Between a robot's wrist and its carton gripper, an adapter has to centre the tool, fix its angle and pass on its load. The wrist's face is ISO 9409-1-50-4-M6: a recess of 31.5 mm, 6 mm deep, a 6 mm dowel hole on a 50 mm circle at 0°, and four M6 threads on that circle from 45°. The face is 63 mm across; outside it the wrist steps back by 6.5 mm. Four gripper posts, 12 mm thick with M6 threads, stand against the other side on a 78 mm circle, the first at 20° from the dowel hole, anticlockwise as seen from the wrist. The tool and its carton weigh 10 kg and hang 90 mm off the axis. One is needed for each of 100 robots a year.

Both bolt circles share one axis, so this is a turned disc with drilled holes. I use 6061-T6 because the adapter's weight comes out of the robot's 10 kg.

A spigot of 31.42 mm, 5 mm high, centres it in the recess with 0.08 mm of play and 1 mm free at the bottom. A reamed 6 mm hole takes the dowel. The disc then goes on at one angle only.

The posts' screws enter from the wrist's side, where the step leaves 6.5 mm. A cap head is 6 mm high and would leave half a millimetre, so these holes are countersunk. The wrist's own screws come from the gripper's side through plain 6.6 mm holes.

The disc is 10 mm thick, which leaves about 6.5 mm under the countersinks. At 96 mm across it keeps metal around them. The offset load is only 98 N x 0.09 m = 9 N m.

The model, in CadQuery:

```python
"""Gripper adapter."""

import cadquery as cq

FIT = 0.08
LEAD_IN = 0.5
TOOL_RECESS = 31.5
TOOL_CIRCLE = 50
ADAPTER_D = 96
ADAPTER = 10
PILLAR_CIRCLE = 78
PILLAR_TURN = 20
CLEARANCE = {2.5: 2.9, 3: 3.4, 4: 4.5, 5: 5.5, 6: 6.6, 8: 9, 10: 11, 12: 13.5}
SINK = 2.24  # ISO 10642: head across, over the thread's diameter


def make_gripper_adapter():
    spigot = (
        cq.Workplane("XY")
        .circle((TOOL_RECESS - FIT) / 2)
        .extrude(5)
        .faces(">Z")
        .edges()
        .chamfer(LEAD_IN)
    )
    return (
        cq.Workplane("XY")
        .circle(ADAPTER_D / 2)
        .extrude(-ADAPTER)
        .edges("%CIRCLE")
        .chamfer(1)
        .union(spigot)
        .polarArray(TOOL_CIRCLE / 2, 45, 360, 4)
        .hole(CLEARANCE[6])
        .polarArray(PILLAR_CIRCLE / 2, PILLAR_TURN, 360, 4)
        .cskHole(CLEARANCE[6], round(SINK * 6 + 0.1, 1), 90)
        .pushPoints([(TOOL_CIRCLE / 2, 0)])
        .hole(6)
    )


result = make_gripper_adapter()
```
